Each of two covers at the stern of a small underwater vehicle hides a piece that must give at least 5 N of lift in fresh water, down to 50 m (0.5 MPa); 20 are needed a year. With x from the vehicle's mid-length, y from the cover's centre line and z from the shelf below, the cover is 92 mm wide inside at its foot, and its sides lean in 5°. Its near end bulges in at radius 53 about the origin, growing 3° upward; its far end lies at x = 212 at the foot, 207 at z = 30 and 201 at z = 60; its roof is nowhere under 60.5, with edges rounded 18. Two screw blocks, 12 across and 12 high, stand against the end walls at x = 59 and 206, and screw heads 4 high lie at x = 174 (15 across), at y = 36.5 in one cover and -36.5 in the other, and round x = 139, y = 0 (26 across).

The piece has to hold its volume under 0.5 MPa, so it is rigid closed-cell PVC foam of 130 kg/m³, rated to 75 m. It is routed from a block.

The cover's walls lean, but a straight cutter makes upright ones. Two tiers follow the lean well enough: 151 x 85.2 mm up to z = 30, then 143.5 x 81 up to z = 60. Corners of radius 18 clear the cover's rounded inside. The top edge is rounded 14. A rounding of 12 would not clear safely: near x = 183, where the roof is 62 high, it would come within 0.01 mm of the cover's rounding of 18, and neither the cover nor routed foam is that true. The 14 leaves 0.8 mm and costs only 0.04 N of lift.

That leaves about 0.69 litres, and 0.69 x (1 - 0.13) = 0.60 kg, or 5.9 N of lift.

Notches 12.2 wide and 12.1 high take the two blocks. Three round pockets, 4.5 deep, clear the screw heads: one of 32 across over the group of four, and one of 18 on either side, so that the same float fits both covers. With them the float sits flat on the shelf.

CAD program (CadQuery, mm):

```python
"""Rear float."""

from math import cos, radians, sin
import cadquery as cq

SIDES = (-1, 1)
REAR = 1
SHELF_FAR = (200, 214)
CRADLE_SLOT_Y = 75
FAIRING_Y = 111.5
FAIRING_WALL = 2
FAIRING_SCOOP_R = 51
BLOCK_R, BLOCK_H, GLUE_GAP = 6, 12, 0.1  # a block for a screw is bonded to each end wall
FAIRING_SCREW_X = [(FAIRING_SCOOP_R + FAIRING_WALL + BLOCK_R, far - FAIRING_WALL - BLOCK_R) for far in SHELF_FAR]
FLOAT_TIERS, FLOAT_R, FLOAT_EDGE_R = [(55.5, (192, 206.5), 42.6, 30), (57, (184.5, 200.5), 40.5, 60)], 18, 14  # a top edge of 12 would all but touch the cover's rounding
FLOAT_RELIEF = 4.5  # room for screw heads
LEVEL_NOSE = (102.5, 74.5, 106.5)
LEVEL_ANGLE = 45
PAD_HEIGHT, PAD_Z, PAD_DIAMOND = 52, 51, 19
PAD_HOLES = [(0, PAD_Z - PAD_DIAMOND / 2), (0, PAD_Z + PAD_DIAMOND / 2), (-PAD_DIAMOND / 2, PAD_Z), (PAD_DIAMOND / 2, PAD_Z)]
TUBE_FRONT = -144
TUBE_LENGTH = 318
LIP = 6
FRONT_FACE = TUBE_FRONT - LIP
REAR_FACE = TUBE_FRONT + TUBE_LENGTH + LIP
CRADLE_THICK = 12
CRADLE_X = (FRONT_FACE + CRADLE_THICK / 2, REAR_FACE - CRADLE_THICK / 2)


def polar(r, angle):
    return r * cos(radians(angle)), r * sin(radians(angle))


def level_place(sx, sy):
    """Where a level thruster hangs: nose toward the middle, pad up."""
    dx, dy = polar(1, LEVEL_ANGLE)
    flow = cq.Vector(sx * dx, sy * dy, 0)
    return cq.Location(cq.Plane((sx * LEVEL_NOSE[0], sy * LEVEL_NOSE[1], LEVEL_NOSE[2]), cq.Vector(0, 0, 1).cross(flow), flow))


SHELF_PAD_HOLES = [(level_place(1, 1) * cq.Location((x, PAD_HEIGHT, z))).toTuple()[0][:2] for x, z in PAD_HOLES]
FLOAT_POCKETS = [[*(((abs(x), sy * (FAIRING_Y - CRADLE_SLOT_Y)), 18) for sy in SIDES), ((sum(x for x, _ in SHELF_PAD_HOLES) / 4, 0), 32)] for x in CRADLE_X]  # (centre, diameter)
FLOAT_NOTCH_W, FLOAT_NOTCH_H = 2 * (BLOCK_R + GLUE_GAP), BLOCK_H + GLUE_GAP


def float_notches(end):
    """Room for the fairing's two blocks."""
    centres = [(x + way * FLOAT_NOTCH_W / 2, 0) for x, way in zip(FAIRING_SCREW_X[end], SIDES)]
    return cq.Workplane("XY").pushPoints(centres).slot2D(2 * FLOAT_NOTCH_W, FLOAT_NOTCH_W).extrude(FLOAT_NOTCH_H)


end = REAR

part = cq.Workplane("XY")
for near, far, half, top in FLOAT_TIERS:
    part = part.union(
        cq.Workplane("XY", origin=((near + far[end]) / 2, 0, 0))
        .box(far[end] - near, 2 * half, top, centered=(True, True, False))
        .edges("|Z")
        .fillet(FLOAT_R)
    )
part = part.faces(">Z").edges().fillet(FLOAT_EDGE_R)
part = part.cut(float_notches(end))
for centre, d in FLOAT_POCKETS[end]:
    part = part.cut(cq.Workplane("XY").moveTo(*centre).circle(d / 2).extrude(FLOAT_RELIEF))

result = part
```
